- Closes the rear of a drone's camera housing and clamps the boards inside.
- Datum: centre of the housing's rear rim; y toward the roof.
- The rim is 15.4 x 12.6 mm outside and 13.2 x 10.4 mm inside.
- The rear board's back face lies 0.6 mm inside the rim.
- Two 1.4 x 8 mm screws pass through at (±5.2, -3.7) into the housing.
- A socket on that board, 6 mm wide, sticks out rearward between y -4.65 and -1.75. Its plug is pushed in from behind.
- The board is a video transmitter and gives off up to 1.5 W.
- The camera takes knocks of up to 30 N.
- 3,000 a year.

This is a flat cover with a few raised features on one side, so I mould it in ABS, parted at the outer face.

The plate is 1.1 mm thick and follows the housing's outline. A lip 0.5 mm high enters the rim with 0.1 mm of play all round and stops 0.1 mm short of the board. Two bosses around the screw holes are 0.6 mm high and reach the board, so the screws clamp it instead of bending the cover.

A notch 6.4 mm wide, open at the lower edge, lets the socket through with 0.2 mm on each side. Above it four slots, each 3.6 x 1.1 mm, let the transmitter's heat out.

The part in CadQuery (millimetres):

```python
"""Camera back."""

import cadquery as cq

HOUSING_W, HOUSING_H, HOUSING_L, HOUSING_WALL, HOUSING_CORNER = 15.4, 12.6, 9, 1.1, 0.7
SMALL_CLEAR = 1.5
SOCKET_NOTCH = (6.4, 9.5)
BACK_SCREW, BACK_BOSS_D = (5.2, -3.7), 2.8
VTX_DEPTH = 7.6
MODULE_T = 0.8


def back_screws():
    return [(side * BACK_SCREW[0], BACK_SCREW[1]) for side in (-1, 1)]


def rounded_block(width, height, depth, corner):
    return (
        cq.Workplane("XY")
        .box(width, height, depth, centered=(True, True, False))
        .edges("|Z")
        .fillet(corner)
    )


# Its outer face lies on z = 0
back = rounded_block(HOUSING_W, HOUSING_H, HOUSING_WALL, HOUSING_CORNER)

# lip that locates it
lip = rounded_block(
    HOUSING_W - 2 * HOUSING_WALL - 0.2, HOUSING_H - 2 * HOUSING_WALL - 0.2, 0.5, 0.5
).cut(
    rounded_block(
        HOUSING_W - 4 * HOUSING_WALL - 0.2, HOUSING_H - 4 * HOUSING_WALL - 0.2, 0.5, 0.4
    )
)
back = back.union(lip.translate((0, 0, HOUSING_WALL)))

bosses = (
    cq.Workplane("XY", origin=(0, 0, HOUSING_WALL))
    .pushPoints(back_screws())
    .circle(BACK_BOSS_D / 2 - 0.1)
    .extrude(HOUSING_L - VTX_DEPTH - MODULE_T)
)
back = (
    back.union(bosses)
    .faces(">Z")
    .workplane(origin=(0, 0, 0))
    .pushPoints(back_screws())
    .hole(SMALL_CLEAR)
)

notch = rounded_block(*SOCKET_NOTCH, 2 * HOUSING_WALL, 0.4).translate((0, -HOUSING_H / 2, 0))
slots = (  # cooling slots for the transmitter
    cq.Workplane("XY", origin=(0, 1.9, 0))
    .rarray(2.4, 1, 4, 1)
    .slot2D(3.6, 1.1, 90)
    .extrude(2 * HOUSING_WALL)
)

result = back.cut(notch).cut(slots)
```
